- Sheet for the core of a ten-pole rotor that runs in a twelve-tooth stator at up to 6,000 rpm.
- Datum: the shaft's axis, with the key along X, in mm.
- Shaft 22.01; the key is 6 wide and its top lies at radius 13.5. Sheets slide on and are bonded. Peak torque is 8.5 N m.
- Magnets: flat-bottomed, 13 wide, 3 thick, 15 long, in two rows of ten. They are bonded on by hand and must find their places.
- The second row should be turned against the first to cancel cogging, on one straight keyway.
- The magnets' tops must stay within radius 26.2.
- The core is 30 long, built as two packs; it should be light, for quick reversing.
- 90,000 sheets a year, from a single die.

Ten poles and twelve teeth cog 60 times a turn, every 6°, so the rows should stand 3° apart. I set the ten flats 1.5° off the keyway. A pack that is turned over then shifts its magnets by 3°, and one die serves both rows. This fails if a single sheet lies the wrong way up, so a 2 mm hole to one side of the keyway lets it onto the stacking pin one way only.

The flats lie at radius 23.2, which puts the tops of the magnets at 26.2. Nibs between the flats rise to radius 24.8 and leave each magnet 0.3 mm at either side.

The sheet is 0.5 mm M400-50A. Its bore is 22.06 mm, loose enough to slide and bond. Ten 5.5 mm holes at radius 18 take about 55 g out of the core and leave 2.5 mm of steel under the flats.

The model, in OpenSCAD:

```openscad
// Rotor lamination.

$fn = 96;

SEAT_GRIP = 0.01;  // k6 on the shaft end and under the rotor
SHEET = 0.5;
POLES = 10;
STAGGER = 3;
CORE_BORE = 22;
CORE_PLAY = 0.05;
CORE_FLAT = 23.2;
CORE_D = 49.6;
POCKET_PLAY = 0.6;
VENT_D = 5.5;
VENT_R = 18;
INDEX_D = 2;
INDEX_AT = [0, 13.6];  // on one side of the keyway: the stacking fixture's pin takes a sheet one way up only
MAGNET_W = 13;
MAGNET_T = 3;
KEY_B = 6;
KEY_HUB = 2.8;
KEY_PLAY = 0.06;
CORE_FIT = CORE_BORE + SEAT_GRIP;

module rounded_rectangle(size, r) {
    offset(r = r)
        offset(delta = -r)
            square(size, center = true);
}

// Ten flats with a nib between each two. They lie half the stagger off the keyway, so a pack turned over staggers its row.
module rotor_outline() {
    difference() {
        circle(d = CORE_D, $fn = 360);
        for (i = [0 : POLES - 1])
            rotate(STAGGER / 2 + i * 360 / POLES)
                translate([CORE_FLAT + MAGNET_T, 0])
                    rounded_rectangle([2 * MAGNET_T, MAGNET_W + POCKET_PLAY], SHEET / 2);
    }
}

module lamination() {
    linear_extrude(height = SHEET)
        difference() {
            rotor_outline();
            circle(d = CORE_FIT + CORE_PLAY, $fn = 180);
            translate([CORE_BORE / 2, 0])
                rounded_rectangle([2 * KEY_HUB, KEY_B + KEY_PLAY], SHEET / 2);
            translate(INDEX_AT)
                circle(d = INDEX_D);
            for (i = [0 : POLES - 1])
                rotate(i * 360 / POLES)
                    translate([VENT_R, 0])
                        circle(d = VENT_D);
        }
}

lamination();
```
